- This plate closes the outboard side of a rubber-track unit. It goes on after the wheels, and must come off again.
- Coordinates in mm: y rearward, z up, from the ground under the pivot.
- Roller axles: M10 bolts at y −270, −10 and 250, z 87.
- Pivot hub: 50 spigot at (0, 195), four M8 bolts on a 72 circle, at (±36, 195), (0, 159) and (0, 231).
- Idler fork: a screw head of 13 moves from y −200 to −135 at z 222. Two guide rails are welded on by 20 × 8 tabs at y −252 and −132, z 194.5 and 249.5.
- Cross members enter by tabs: 30 × 6 at (90, 190) and (195, 190); 12 × 22 at (161, 211).
- Belt skid: M6 screws at (−165, 279), (−45, 279).
- Access from outboard: tension nut, 24 across flats, at (181, 242); drive shaft bolt at (335, 225).
- Belt: inner face at z 32 below; above, at z 299 where a slack run lies on the skid, and higher when taut.
- Load: half of 3.8 kN, from pivot to rollers; up to 3.2 kN of belt pull, lengthwise, through the cross members' tabs.
- 200 needed each year.

Taking the plate off means the cross members cannot be welded to it. Their tabs only plug in, and the axle and hub bolts hold the plate. The slots for the 6 mm web are 7.2 mm wide, so several tabs enter together after welding has drawn the rest a little.

I use 6 mm S355, laser cut flat, with tapped holes for the skid. The load is light: 1.9 kN on plate at least 140 mm high near the pivot. The belt's 3.2 kN, if it bears only on the ends of the two 6 mm tabs, which reach 5.5 mm into the plate, gives about 3,200 / (2 × 6 × 5.5) = 48 MPa.

Access shapes the rear. The plate ends at y 274, 24 mm behind the last axle, and leaves the drive shaft's bolt open. Its top edge falls from z 250 at y 115 to z 200 at the end, so it lies near 230 beside the tension nut and a spanner passes over it. Forward, the edge rises to 290 to back the skid, 9 mm under the slack belt. The fork screw's slot runs on to y −38.5. Long edges are broken by 0.3 mm.

The part in build123d (millimetres):

```python
"""Outer plate. Here x is the brief's y and y is the brief's z; the middle of the thickness lies on z = 0."""

import math
from build123d import *

CLEAR = {3: 3.4, 4: 4.5, 5: 5.5, 6: 6.6, 8: 9, 10: 11, 12: 13, 16: 17}
PLAY = 0.3  # of a pin or spigot in a laser-cut hole
EDGE_BREAK = 0.3  # on the cut edges of plates and tubes that are too large to tumble
PLATE_T, THICK_T = 6, 8
CARCASS = 18
TREAD = 14
ROLLER_D = 110
ROLLER_YS = (-270, -10, 250)
ROLLER_Z = TREAD + CARCASS + ROLLER_D / 2
IDLER_Z = 222
PLATE_FRONT, PLATE_LOW, PLATE_TOP, PLATE_WAIST, LOBE_R = -298, 102, 290, 250, 24
FORK_H = 44
FORK_PLAY = 1.5
FORK_RAIL, FORK_RAIL_Y = (12, 208, THICK_T), -192  # on both side plates, above and below the fork's arms
FORK_RAIL_ZS = tuple(IDLER_Z + way * ((FORK_H + FORK_RAIL[2]) / 2 + FORK_PLAY) for way in (1, -1))
RAIL_TAB = 20
RAIL_TAB_PITCH = 120
FORK_TRAVEL = (-20, 45)  # forward to take up a worn belt; back for 70 of slack, of which 50 lift its lugs over the idler
FORK_SLOT_W, FORK_SCREW_Y, OUTER_SLOT_END = 18, -180, -45
BULKHEAD_Y = 161
BULKHEAD_T = 12
BULKHEAD_TAB = 22
BULKHEAD_TAB_Z = 211
SKID_Y = -105
SKID_SCREW_PITCH = 120
SKID_SCREW_Z = 279
WEB_Z = 190
WEB_TAB_YS = (90, 195)
WEB_TAB = 30
PIVOT_Z = 195
PIVOT_PCD = 72
PIVOT_SPIGOT = 50


def circle_points(pcd, count, start=45):
    return [(pcd / 2 * math.cos(a), pcd / 2 * math.sin(a)) for a in (math.radians(start + 360 * k / count) for k in range(count))]


def rounded(points, radius):
    """A polygon with rounded corners; a third number in a point is that corner's own radius."""
    with BuildSketch() as sketch:
        with BuildLine():
            Polyline([p[:2] for p in points], close=True)
        make_face()
        for p in points:
            if r := (p[2] if len(p) > 2 else radius):
                fillet(sketch.vertices().sort_by_distance((*p[:2], 0))[0], r)
    return sketch.sketch


def cut_edges(part, t):
    """The outline, windows and slots of a sheet piece of thickness t, on both faces; not its round holes and bend reliefs."""
    beside = {}
    for face in part.faces():
        for edge in face.edges():
            beside.setdefault(edge, []).append(face)
    square = [edge for edge, faces in beside.items() if len(faces) == 2 and abs(faces[0].normal_at(edge @ 0.5).dot(faces[1].normal_at(edge @ 0.5))) < 0.1]
    windows = {edge for face in part.faces() for wire in face.inner_wires() for edge in wire.edges()}
    return [edge for edge in square if not edge.is_closed and (edge in windows or edge.length > max(2 * t + 1, 10) or edge.geom_type == GeomType.CIRCLE and edge.radius > t + 0.5)]


def tab_slot(length, t):
    with BuildSketch() as slot:
        Rectangle(length + 2 * PLAY, t + 2 * PLAY)
    return slot.sketch


def side_plate_blank(upper_edge, slot_end):
    """The outline, with the holes that the unit's inboard side plate has too. upper_edge is this plate's own, from the rear roller up to the waist."""
    low, slot_start = ROLLER_Z - LOBE_R, FORK_SCREW_Y + FORK_TRAVEL[0]
    under = [(PLATE_FRONT, low + 16), (PLATE_FRONT + 24, low)]
    for a, b in zip(ROLLER_YS, ROLLER_YS[1:]):
        under += [(a + 16, low), (a + 55, PLATE_LOW), (b - 55, PLATE_LOW), (b - 16, low)]
    top = [(15, PLATE_WAIST), (15, PLATE_TOP), (-225, PLATE_TOP), (-240, 264), (PLATE_FRONT, 264)]
    with BuildSketch() as sketch:
        add(rounded([(*p, 18) for p in under + [(ROLLER_YS[-1] + LOBE_R, low)]] + upper_edge + top, 8))
        with Locations(*[(y, ROLLER_Z) for y in ROLLER_YS]):
            Circle(CLEAR[10] / 2, mode=Mode.SUBTRACT)
        with Locations((0, PIVOT_Z)):
            Circle((PIVOT_SPIGOT + PLAY) / 2, mode=Mode.SUBTRACT)
            with Locations(*circle_points(PIVOT_PCD, 4, 0)):
                Circle(CLEAR[8] / 2, mode=Mode.SUBTRACT)
        with Locations(((slot_start + slot_end) / 2, IDLER_Z)):
            SlotOverall(slot_end - slot_start + 13, FORK_SLOT_W, mode=Mode.SUBTRACT)
        with Locations(*[(FORK_RAIL_Y, z) for z in FORK_RAIL_ZS]), GridLocations(RAIL_TAB_PITCH, 0, 2, 1):
            add(tab_slot(RAIL_TAB, FORK_RAIL[2]), mode=Mode.SUBTRACT)
        with Locations((BULKHEAD_Y, BULKHEAD_TAB_Z)):
            add(tab_slot(BULKHEAD_T, BULKHEAD_TAB + PLAY), mode=Mode.SUBTRACT)
        with Locations((SKID_Y, SKID_SCREW_Z)), GridLocations(SKID_SCREW_PITCH, 0, 2, 1):
            Circle(6 / 2, mode=Mode.SUBTRACT)
    return sketch.sketch


def outer_plate_blank():
    with BuildPart() as plate:
        with BuildSketch():
            add(side_plate_blank([(ROLLER_YS[-1] + LOBE_R, 200), (115, PLATE_WAIST)], OUTER_SLOT_END))
            with Locations(*[(y, WEB_Z) for y in WEB_TAB_YS]):
                add(tab_slot(WEB_TAB, PLATE_T + 2 * PLAY), mode=Mode.SUBTRACT)
        extrude(amount=PLATE_T / 2, both=True)
    return plate.part


blank = outer_plate_blank()
t = PLATE_T

with BuildPart() as piece:
    add(blank)
    chamfer(cut_edges(piece.part, t), EDGE_BREAK)

result = piece.part
```
